It holds a toy robot's whole drive to the 1.4 mm card front of its body. Datum: mounting face, mid-width, at axle height; x across, y up, z forward, in mm.

- Card: 8 mm bolt necks at (±18, 99.5); slots 8.8 x 6.4 at (±18, 41.9), entered, then slid up 4.1.
- Axle: 10 mm journals at y 0, z 14.5; gear 20.7 across.
- Idler pin, 2 x 18: y 8.9, z 4.
- Motor, 20 x 15 x 25, 6 mm boss: face y 15.5, axis z 11, shaft down.
- AAA cell, upright, axis z 7.4; contacts 11.7 wide, 12.6 over barbs, backs at y 48.55 and 98.65.
- Switch, 12.7 x 6.9 x 8: (-13.9, 55.1), top z 14.2.
- M2 x 3 insert nut for the cell's lid: (0, 103.8).
- Cover screws, 2.2 mm, from behind: (0, -8.6), (-9.3, 8.6), (0, 44.8), (-13.9, 64.3).
- Tooth load 20 N; 100,000 a year.

Axle, idler and motor must keep their distances, so one ABS moulding seats all three, and the cell and switch too. Gears, motor, switch and cell are laid in from the front, which lets most of the shape draw straight out of the mould.

The gear housing stops at the axle's plane. It leaves open half bearings of 10.2 mm for the 10 mm journals. The motor's flat side lies on ribs, and its boss sits in a half-round seat of 6.2 mm.

The cell bay is about 12.2 mm wide where the contacts' barbs meet it, so each barb bites 0.2 mm into a wall. The insert nut goes in from behind up to a ledge, and tightening the lid's screw pulls it against that ledge.

The plate is 1.6 mm thick, and its rim is raised to 3 mm. Two hooks with 4 mm toes slide up behind the card, so only the top needs bolts. Side slides form the hooks and the slot for a lead.

CAD program (CadQuery, mm):

```python
"""Module base. Plate, cell bay, switch seat, motor cradle and the rear half of the gear housing."""

import cadquery as cq
from math import radians, sqrt, tan

CARD = 1.0  # board of the box, legs, arms and antenna
PAPER = 0.4  # board of the cover and the eye stickers
SLIP = 0.1  # between two layers of board, and in a slip fit
INSIDE = PAPER + CARD  # the box's inner face, from the cover's outer
AXLE = (-14.5, -29.5)
DRAFT = 0.6
WALL = 1.5
LEAD_IN = 0.3
JOURNAL_D = 8
NECK_HOLE = JOURNAL_D + 0.4  # a wing bolt turns in it
AXLE_Z = -AXLE[0]
PLATE_W, PLATE_Y, PLATE_T, PLATE_RIM = 51, (13, 108.5), 1.6, 3
EAR_X, EAR_R = 19, 9.5
WING_AT = (18, 99.5)
HOOK_AT, HOOK_W, HOOK_T, HOOK_TOE = (18, 45), 8, 2, 4  # the top of a hook's neck; its toe points up behind the card
HOOK_GAP = INSIDE + SLIP
VENT_X, VENT_Y, VENTS, VENT_PITCH = (13.2, 17.7), 19.7, 4, 2.2  # blind louvres beside the motor cover
CASE_W, CASE_Y, CASE_H = 15, 47, 14  # cell bay for IEC LR03 (AAA)
CELL_D, CELL_L, CELL_Z = 10.3, 44.3, 7.4
CRADLE_Y = (64, 80)
CONTACT_Z = (3.2, 12.2)
CONTACT_T = 0.4
SPRING_FITTED = 5
MINUS_Y = CASE_Y + WALL + 0.05  # back of the minus plate
CELL_Y = MINUS_Y + CONTACT_T + SPRING_FITTED
PLUS_Y = CELL_Y + CELL_L + CONTACT_T  # back of the plus plate
LID_SCREW_Y = 103.8
LID_LUG_W = 8
LID_LUG_Z = 12.4
LID_SCREW_D = 2
LID_NUT, LID_NUT_Z = (3, 3), 8.1  # knurled M2 insert nut: its hole and length, and its upper face
LID_NUT_WAY = 4.3  # lets the nut and its setting tip in from behind
LID_SCREW_WAY = (2.6, 9)  # width and floor of the slot in which the loose screw slides with its cover
TONGUE_X = (3.2, 5.8)  # the battery cover's two tongues
LEAD_HOLE = 2
LEAD_SLOT = 4
PLUS_HOLE = (87, PLATE_RIM + LEAD_HOLE / 2 + 0.4)  # its slide draws out over the plate's rim
LEAD_NOTCH = (52.3, 55.6)  # from the cell bay to the switch
SCREW_HOLE = 2.4
BOSS_D = 4.5
SINK_D = 4.7
SINK, SINK_BOSS_D, SINK_BOSS_H = 2, 6.9, 3.3  # screw heads lie below the back of the plate
SWITCH_COVER_X, SWITCH_COVER_Y, SWITCH_WALL = (-20.2, -7.6), (47.2, 69.2), 1.3
SWITCH_LIP, SWITCH_CORNER = 1.2, 3  # the cover overhangs its pocket, whose upper corner is round
SWITCH_AT = (sum(SWITCH_COVER_X) / 2, 55.1)
SWITCH_H = 8
SWITCH_PITCH = 4.7
SWITCH_Z = CASE_H + WALL - SWITCH_WALL - SWITCH_H
SWITCH_SCREW = (SWITCH_AT[0], 64.3)
MOTOR_D = 20
MOTOR_FLATS = 15
MOTOR_L = 25
MOTOR_CAP = 5
MOTOR_BOSS = (6, 1.6)
MOTOR_FLOAT = 0.25
MOTOR_Y, MOTOR_Z = 15.5, 11  # its front face and its axis
HOOD_W = 23.6
HOOD_SCREW = (0, 44.8)
CASING_W, CASING_Y, CASING_Z = 29, (-12.5, 13), (-3, 30.5)  # the gear housing
BULGE_X, BULGE_Y = (-5.5, 10), -15.5
GEAR_SCREWS, POST_H = [(0, -8.6), (-9.3, 8.6)], 6
MODULE = 0.5
WORM_PITCH_D = 5
WORM_WHEEL_TEETH = 18
PINION_TEETH = 15
GEAR_TEETH = 40
HUB_BODY_D = 11.4
HUB_JOURNAL_D = 10
GEAR_BEARING_D = HUB_JOURNAL_D + 0.2
IDLER_PIN_D = 2
IDLER_SEATS = [(-5.5, -3.7), (8.7, 10.5)]
IDLER_Z = MOTOR_Z - (WORM_PITCH_D + MODULE * WORM_WHEEL_TEETH) / 2
IDLER_Y = sqrt((MODULE * (PINION_TEETH + GEAR_TEETH) / 2) ** 2 - (AXLE_Z - IDLER_Z) ** 2)


def slope(height, draft=DRAFT):
    return abs(height) * tan(radians(draft))


def block(xs, ys, z0, z1, r=0, draft=DRAFT):
    """A rib or pocket with these sizes at z0, which narrows toward z1."""
    profile = cq.Sketch().rect(abs(xs[1] - xs[0]), abs(ys[1] - ys[0]))
    if r:
        profile = profile.vertices().fillet(r)
    plane = cq.Plane((sum(xs) / 2, sum(ys) / 2, z0), (1, 0, 0), (0, 0, -1 if z1 < z0 else 1))
    return cq.Workplane(plane).placeSketch(profile).extrude(abs(z1 - z0), taper=draft)


def post(at, d, z0, z1, draft=DRAFT):
    """A boss or hole of diameter d at z0, which narrows toward z1."""
    height, start, way = abs(z1 - z0), cq.Vector(*at, z0), cq.Vector(0, 0, -1 if z1 < z0 else 1)
    if draft:
        solid = cq.Solid.makeCone(d / 2, d / 2 - slope(height, draft), height, start, way)
    else:
        solid = cq.Solid.makeCylinder(d / 2, height, start, way)
    return cq.Workplane(obj=solid)


def cross_hole(y, z, d, xs):
    return cq.Workplane("YZ", origin=(xs[0], y, z)).circle(d / 2).extrude(xs[1] - xs[0])


def lead_slot(y, z, xs):
    """Lets a lead through a wall on the slant."""
    return cq.Workplane("YZ", origin=(xs[0], y, z)).slot2D(LEAD_SLOT, LEAD_HOLE).extrude(xs[1] - xs[0])


def upright_hole(z, d, ys):
    return cq.Workplane("XZ", origin=(0, ys[1], z)).circle(d / 2).extrude(ys[1] - ys[0])


def both(width, middle=0):
    return middle - width / 2, middle + width / 2


def pair(at):
    return [(-at[0], at[1]), at]


def switch_pocket():
    """Three walls round the switch, which stand against the cell bay."""
    (x0, x1), (y0, y1) = (SWITCH_COVER_X[0] + SWITCH_LIP, -CASE_W / 2 + 0.5), SWITCH_COVER_Y
    top = SWITCH_Z + SWITCH_H
    outline = cq.Sketch().rect(x1 - x0, y1 - y0).vertices("<X and >Y").fillet(SWITCH_CORNER)
    return (
        cq.Workplane("XY", origin=((x0 + x1) / 2, (y0 + y1) / 2, PLATE_T))
        .placeSketch(outline)
        .extrude(top - PLATE_T, taper=DRAFT)
        .cut(block((x0 + SWITCH_WALL, x1 + 3), (y0 + SWITCH_WALL - 0.1, y1 - SWITCH_WALL), top, SINK_BOSS_H, r=SWITCH_CORNER - SWITCH_WALL - 0.7))
        .cut(block((x0 + SWITCH_WALL + 0.2, x1 + 3), (y0 + SWITCH_WALL + 0.1, SWITCH_SCREW[1] - SINK_BOSS_D / 2), SINK_BOSS_H, PLATE_T, r=0.8))
        .cut(block((-CASE_W / 2 + 0.2, x1 + 1), SWITCH_COVER_Y, top, CASE_H, draft=0))
    )


def hooks():
    """They go through slots in the box's front, and slide up behind the card. Each narrows outward, for its slide."""
    (x, y), back = HOOK_AT, -HOOK_GAP - HOOK_T
    side = (x - HOOK_W / 2, 0, 0)
    neck = (
        cq.Workplane("YZ", origin=side)
        .polyline([(y - HOOK_T, 0.5), (y - HOOK_T + slope(back, 2), back), (y, back), (y, 0.5)])
        .close()
        .extrude(HOOK_W, taper=DRAFT)
    )
    toe = (
        cq.Workplane("YZ", origin=side)
        .polyline([(y - HOOK_T / 2, back), (y + HOOK_TOE, back), (y + HOOK_TOE, -HOOK_GAP - 0.8),
                   (y + HOOK_TOE - 1.5, -HOOK_GAP), (y - HOOK_T / 2, -HOOK_GAP)])
        .close()
        .extrude(HOOK_W, taper=DRAFT)
    )
    hook = neck.union(toe)
    return hook.union(hook.mirror("YZ"))


floor, motor_end = CASING_Z[0] + WALL, MOTOR_Y + MOTOR_L
bay = CASE_W - 2 * WALL
plate_middle = sum(PLATE_Y) / 2
outline = (
    cq.Sketch()
    .rect(PLATE_W, PLATE_Y[1] - PLATE_Y[0])
    .vertices()
    .fillet(6)
    .reset()
    .push([(0, PLATE_Y[1] - EAR_R - plate_middle)])
    .slot(2 * EAR_X, 2 * EAR_R)
    .reset()
    .clean()
)
base = cq.Workplane("XY", origin=(0, plate_middle, 0)).placeSketch(outline).extrude(PLATE_RIM)
base = base.faces(">Z").wires().toPending().offset2D(-1.2).cutBlind(PLATE_T - PLATE_RIM)
base = base.cut(block(both(CASING_W - 3), both(4, PLATE_Y[0]), PLATE_T, PLATE_RIM, draft=0))
for side in (-1, 1):
    for k in range(VENTS):
        base = base.cut(block([side * x for x in VENT_X], both(1.4, VENT_Y + k * VENT_PITCH), PLATE_T, PLATE_T - 0.6, draft=0))

# gear housing
base = (
    base.union(block(both(CASING_W), (CASING_Y[0], MOTOR_Y), CASING_Z[0], 0, r=2, draft=0))
    .union(block(BULGE_X, (BULGE_Y, 0), CASING_Z[0], 0, r=2, draft=0))
    .union(block(both(CASING_W), CASING_Y, 0, AXLE_Z, r=2))
    .union(block(BULGE_X, (BULGE_Y, 0), 0, AXLE_Z, r=2))
    .cut(block(both(CASING_W - 2 * WALL), (CASING_Y[0] + WALL, CASING_Y[1] - WALL), AXLE_Z, floor, r=0.8))
    .cut(block((BULGE_X[0] + WALL, BULGE_X[1] - WALL), (BULGE_Y + WALL, 0), AXLE_Z, floor, r=0.8))
    .cut(block(both(HOOD_W - 1.4), (0, MOTOR_Y - 1.1), AXLE_Z, floor))
    .cut(cross_hole(0, AXLE_Z, GEAR_BEARING_D, both(CASING_W)))
)
for xs in IDLER_SEATS:
    pin_slot = (
        cq.Workplane("YZ", origin=(xs[0], IDLER_Y, IDLER_Z + IDLER_PIN_D))
        .slot2D(3 * IDLER_PIN_D + 0.04, IDLER_PIN_D + 0.04, 90)
        .extrude(xs[1] - xs[0])
    )
    base = base.union(block(xs, both(5.2, IDLER_Y), floor, IDLER_Z + IDLER_PIN_D / 2)).cut(pin_slot)
base = base.union(block(IDLER_SEATS[1], (-5, IDLER_Y - 2), floor, AXLE_Z - HUB_BODY_D / 2 - 0.5))  # keeps the clutch gear on its flutes
for at in GEAR_SCREWS:
    base = base.union(post(at, BOSS_D + 0.4, floor, POST_H))
    base = base.cut(post(at, SCREW_HOLE + 2 * slope(POST_H - CASING_Z[0]), POST_H, CASING_Z[0]))

# motor cradle
base = base.union(block(both(MOTOR_D - 2), (MOTOR_Y - 1.3, MOTOR_Y), PLATE_T, MOTOR_Z))
base = base.cut(upright_hole(MOTOR_Z, MOTOR_BOSS[0] + 0.2, (MOTOR_Y - 2, MOTOR_Y)))
for side in (-1, 1):
    base = base.union(block(both(1.2, side * 4.6), (MOTOR_Y - 0.5, motor_end - MOTOR_CAP - 1), PLATE_T, MOTOR_Z - MOTOR_FLATS / 2, draft=0))
    base = base.union(block(both(1.8, side * 6.3), (motor_end + MOTOR_FLOAT, motor_end + MOTOR_FLOAT + WALL), PLATE_T, MOTOR_Z - 2))

# cell bay
base = (
    base.union(block(both(CASE_W), (CASE_Y, PLATE_Y[1]), 0, CASE_H))
    .cut(block(both(bay + 2 * slope(CASE_H)), (CASE_Y + WALL - slope(CASE_H), PLATE_Y[1] - WALL), CASE_H, PLATE_T))
    .union(block(both(bay + 1), (PLUS_Y, PLUS_Y + WALL), PLATE_T, CASE_H))
)
for y in CRADLE_Y:
    base = base.union(block(both(bay + 1), both(1.2, y), PLATE_T, CELL_Z - 2))
    base = base.cut(upright_hole(CELL_Z, CELL_D + 0.3, both(2, y)))
for back, way in ((MINUS_Y, 1), (PLUS_Y, -1)):  # slots for the contact plates
    for side in (-1, 1):
        guide = (side * (CELL_D / 2 + 0.15), side * (bay / 2 + 0.5))
        base = base.union(block(guide, (back + way * (CONTACT_T + 0.15), back + way * (CONTACT_T + 1.45)), PLATE_T, CASE_H - 2))
        base = base.union(block(guide, (back - way * 0.5, back + way), PLATE_T, CONTACT_Z[0], draft=0))
lid_screw = (0, LID_SCREW_Y)
base = (
    base.union(block(both(LID_LUG_W - 0.4), (PLUS_Y + 1, PLATE_Y[1] - 1), PLATE_T, LID_LUG_Z))
    .cut(block(both(LID_SCREW_WAY[0]), (LID_SCREW_Y - LID_SCREW_WAY[0] / 2, PLATE_Y[1] - WALL), LID_LUG_Z, LID_SCREW_WAY[1]))
    .cut(post(lid_screw, LID_SCREW_D + 0.3, LID_SCREW_WAY[1], LID_NUT_Z, draft=0))
    .cut(post(lid_screw, LID_NUT_WAY, 0, LID_NUT_Z - LID_NUT[1]))
    .cut(post(lid_screw, LID_NUT[0], LID_NUT_Z - LID_NUT[1], LID_NUT_Z, draft=0))
    .cut(post(lid_screw, LID_NUT[0] + 2 * LEAD_IN, LID_NUT_Z - LID_NUT[1], LID_NUT_Z - LID_NUT[1] + 0.4, draft=45))
    .cut(block(both(LID_LUG_W + 0.4), (PLATE_Y[1] - 2, PLATE_Y[1] + 1), CASE_H, LID_LUG_Z, draft=0))
)
for side in (-1, 1):
    base = base.cut(block((side * (TONGUE_X[0] - 0.2), side * (TONGUE_X[1] + 0.2)), (CASE_Y - 1, MINUS_Y + 0.1), CASE_H, LID_LUG_Z - 0.1, draft=0))
base = base.cut(block((-CASE_W / 2 - 0.5, -bay / 2 + 0.5), LEAD_NOTCH, CASE_H, PLATE_T + 0.6))
base = base.cut(lead_slot(*PLUS_HOLE, (bay / 2 - 0.5, CASE_W / 2 + 0.5)))

# switch pocket, screw seats and fixings
base = base.union(switch_pocket())
for y in both(SWITCH_PITCH, SWITCH_AT[1]):
    base = base.union(block((SWITCH_AT[0] - 3, SWITCH_AT[0] + 1), both(1.2, y), PLATE_T, SWITCH_Z))
for at in (HOOD_SCREW, SWITCH_SCREW):
    base = (
        base.union(post(at, SINK_BOSS_D, PLATE_T, SINK_BOSS_H))
        .cut(post(at, SINK_D, 0, SINK, draft=0))
        .cut(post(at, SCREW_HOLE, SINK, SINK_BOSS_H, draft=0))
    )
for at in pair(WING_AT):
    base = base.cut(post(at, NECK_HOLE, 0, PLATE_T, draft=0))
base = base.union(hooks())

result = base
```
